A clamp screw must not turn directly on a stranded cable, so this part goes between them in each of a 400 A switch's three terminals and presses bare conductors of 95 to 300 mm², 11 to 23 mm across, onto a copper bed. It slides along the screw's axis in a frame window that is 24.8 mm wide, 27 mm long along the cable and 28.2 mm high above the bed, and the largest conductor must still go in when it is drawn up to the roof. The M14 screw bears on it with a shoulder 12 mm across and draws it back by a hollow 7 mm pip, flared after assembly to 9.2 mm across and ending 4.6 mm below the shoulder; 25 Nm on the screw gives about 9 kN, and 60,000 parts are needed a year.

The pad has to press with 25 / (0.2 x 0.014) = 8.9 kN and let the screw turn in it. I make it of sintered steel: grooves, hole and countersink all lie along the press stroke, so it needs no machining, and 60,000 a year carry the tools.

It is 24 mm wide, which leaves 0.4 mm on each side of the window, too little for strands to splay past. A thickness of 4.7 mm leaves 28.2 - 4.7 = 23.5 mm for the 23 mm conductor and also hides the flared pip.

The hole is 7.3 mm, so the pip turns freely. Its flare sits in a 90 degree countersink, 10.2 mm across, on the cable's side. Four grooves, 0.7 mm deep, run across the cable and key into the strands against pulling out. They lie 6.3 and 8.8 mm from the axis, just clear of the countersink.

CAD program (FreeCAD, mm):

```python
"""Terminal pad. Fills the frame's width, so that the strands cannot splay; its grooves key into them"""

import FreeCAD as App
import Part
from FreeCAD import Vector

SIDES = (-1, 1)
TONGUE_W = 24
PAD_T = 4.7
PAD_L = 22
PAD_HOLE = 7.3
PAD_GROOVES = (6.3, 8.8)


def across(corners, xs):
    """A side profile (z, y) extruded from one x to another."""
    points = [Vector(xs[0], y, z) for z, y in corners]
    face = Part.Face(Part.makePolygon(points + points[:1]))
    return face.extrude(Vector(xs[1] - xs[0], 0, 0))


plate = Part.makeBox(TONGUE_W, PAD_L, PAD_T, Vector(-TONGUE_W / 2, -PAD_L / 2, 0))
plate = plate.makeFillet(1, [e for e in plate.Edges if e.BoundBox.ZLength > PAD_T / 2])

for y in [s * y for y in PAD_GROOVES for s in SIDES]:
    groove = across([(0, y - 0.9), (0.7, y - 0.2), (0.7, y + 0.2), (0, y + 0.9)], (-TONGUE_W / 2, TONGUE_W / 2))
    plate = plate.cut(groove)

# Screw hole, countersunk at 90 degrees from below
plate = plate.cut(Part.makeCylinder(PAD_HOLE / 2, PAD_T + 2, Vector(0, 0, -1)))
plate = plate.cut(Part.makeCone(5.1, 0, 5.1))

result = plate
Part.show(result)
```
